Each sensor's reference chamber is pumped out through one small port and then closed for life. This piece is that port and its closure.

The chamber's outer face is zero, outwards positive. The piece sits in a hole 3.25 mm across and 3 deep, above a 2 mm passage to the chamber. A steel screen lies at 7.75 mm, and nothing else comes within 6 mm of the hole's axis. During pumping there is no screen, so it may be longer then.

It must let gas out freely through a bake at 200 °C, then be shut while still on the pump, with no heat and no later leak, and hold about 1e-7 mbar. It carries no load. Output is 6,000 sensors a year.

Closing without heat while still on the pump points to a soft metal that welds to itself under pressure. Oxygen-free copper does this, and can be brazed in vacuum.

The tube is sawn from 3.18 mm stock with a 0.5 mm wall, and slips into the hole with 0.07 mm to spare for braze. Its 2.18 mm bore is wider than the passage below, but the tube is 50 mm long during pumping and so is the tighter of the two: it passes about 0.024 L/s of air at low pressure, the 2.5 mm long passage 0.19. That is still ample, as the chamber holds 0.8 ml and empties through both with a time constant of about 0.04 s; the bake lasts as long as the walls give off gas. An extra 40 mm takes the pump's coupling and is severed by the pinch.

What stays is 10 mm long. Five are round, 3 of them in the hole, so the jaws work 2 mm clear of the brazed joint. Over the next 3 mm the tube flattens and its bore closes. The last 2 mm form the seal. They are a wedge about 4.7 mm wide, from 1 mm thick down to a sharp edge of 0.05 at the tip, as round-nosed jaws leave it when they press until the tube parts. Merely flattened, they would leak: two 0.5 mm walls laid together make 1.0 mm, so the copper isn't squeezed at all, and it welds to itself only where it is thinned hard. At the edge it is down to a twentieth. That edge is easily damaged, and isn't to be touched before the screen covers it. The tip stands at 7 mm, 0.75 below the screen.

The part in FreeCAD (millimetres):

```python
"""Pinch-off tube. Pinched shut once the reference chamber is pumped and baked.

z = 0 is the tube's lower end, on the floor of its hole, 3 mm below the chamber's outer face; +z points outwards.
"""

from math import pi
import FreeCAD as App
import Part
from FreeCAD import Vector

PINCH_D = 3.18
PINCH_WALL = 0.5
PINCH_ROUND = 5
PINCH_TAPER = 3
PINCH_WEDGE = 2
PINCH_EDGE = 0.05  # thickness left at the tip, where the tube parts


def loft(radius, half_width, half_height):
    circle = Part.Circle(start, Vector(0, 0, 1), radius)
    ellipse = Part.Ellipse(shut, half_width, half_height)
    return Part.makeLoft([Part.Wire(c.toShape()) for c in (circle, ellipse)], True, False)


flat = (pi * (PINCH_D - PINCH_WALL) / 2 + PINCH_WALL, 2 * PINCH_WALL)
start, shut = Vector(0, 0, PINCH_ROUND), Vector(0, 0, PINCH_ROUND + PINCH_TAPER)

tube = Part.makeCylinder(PINCH_D / 2, PINCH_ROUND)
taper = loft(PINCH_D / 2, flat[0] / 2, flat[1] / 2)
# The seal: the jaws thin the two walls from their full thickness to an edge
root = Part.Ellipse(shut, flat[0] / 2, flat[1] / 2)
edge = Part.Ellipse(shut + Vector(0, 0, PINCH_WEDGE), flat[0] / 2, PINCH_EDGE / 2)
pinch = Part.makeLoft([Part.Wire(c.toShape()) for c in (root, edge)], True, False)
tube = tube.fuse(taper).fuse(pinch).removeSplitter()

tube = tube.cut(Part.makeCylinder(PINCH_D / 2 - PINCH_WALL, PINCH_ROUND))
tube = tube.cut(loft(PINCH_D / 2 - PINCH_WALL, flat[0] / 2 - 1.5 * PINCH_WALL, PINCH_WALL / 10))

result = tube
Part.show(result)
```
